- Main pivot of a hand clamp: a forged jaw turns on it inside a sheet-steel handle.
- Datum: the inner face of the handle's rear wall. The walls are 6.55 mm apart and 2.28 mm thick, and their holes will be drilled to suit.
- The jaw is 6.2 mm thick with a 5.2 mm eye, and turns through 48°.
- Load across the pivot: 5.2 kN, shared by the two walls.
- The pivot is permanent and fitted after plating. Fitting it must not pinch the jaw.
- Both outer faces of the handle can be reached.
- 100,000 a year, at low cost.

Setting a plain rivet would draw the walls together and swell the shank in the jaw's eye. A shoulder prevents both, so this is a cold-headed pin of 23MnB4 with two diameters.

The 5 mm shank is 8.83 mm long. It passes the front wall and the jaw and seats on the rear wall's inner face, so the walls keep their 6.55 mm. Only the 4.2 mm tenon, in the rear wall, is upset. The jaw runs on the smooth shank with 0.2 mm of play.

Each wall takes 2.6 kN. The tenon is the weaker section: 2600 / 13.9 = 188 MPa in shear, which the cold-worked wire should carry without heat treatment. Staying unhardened also lets the tenon be formed by orbital riveting. The made head is a 7 mm dome, 1.8 mm high; the set one is 6.3 mm across, and both are smooth to the hand.

The part in CadQuery (millimetres):

```python
"""Long rivet, drawn as set. The origin is midway between the walls: the datum lies at Z = -3.275, and the made head is at the +Z end."""

import cadquery as cq

PIVOT = (5, 4.2)
HEAD = (7, 1.8)
SET_HEAD = (1.5, 0.4)                                   # across and high, in diameters of the tenon
ROOT_T = 6.4
FIXED_T = 2.28
CHANNEL = ROOT_T + 0.15
HANDLE_W = CHANNEL + 2 * FIXED_T                        # over the handle's outer faces


def dome_radius(diameter, height):
    return (diameter**2 / 4 + height**2) / (2 * height)


def rivet(grip, shank, tenon, wall, head, set_head):
    """The tenon lies in the rear wall, under the head that is set."""
    top, shoulder = grip / 2, wall - grip / 2
    return (
        cq.Workplane("XZ")
        .moveTo(0, top + head[1])
        .radiusArc((head[0] / 2, top), dome_radius(*head))
        .lineTo(shank / 2, top)
        .lineTo(shank / 2, shoulder)
        .lineTo(tenon / 2, shoulder)
        .lineTo(tenon / 2, -top)
        .lineTo(set_head[0] / 2, -top)
        .radiusArc((0, -top - set_head[1]), dome_radius(*set_head))
        .close()
        .revolve(360, (0, 0), (0, 1))
    )


grip = HANDLE_W
wall = FIXED_T
pivot = PIVOT
head = HEAD

result = rivet(grip, *pivot, wall, head, [share * pivot[1] for share in SET_HEAD])
```
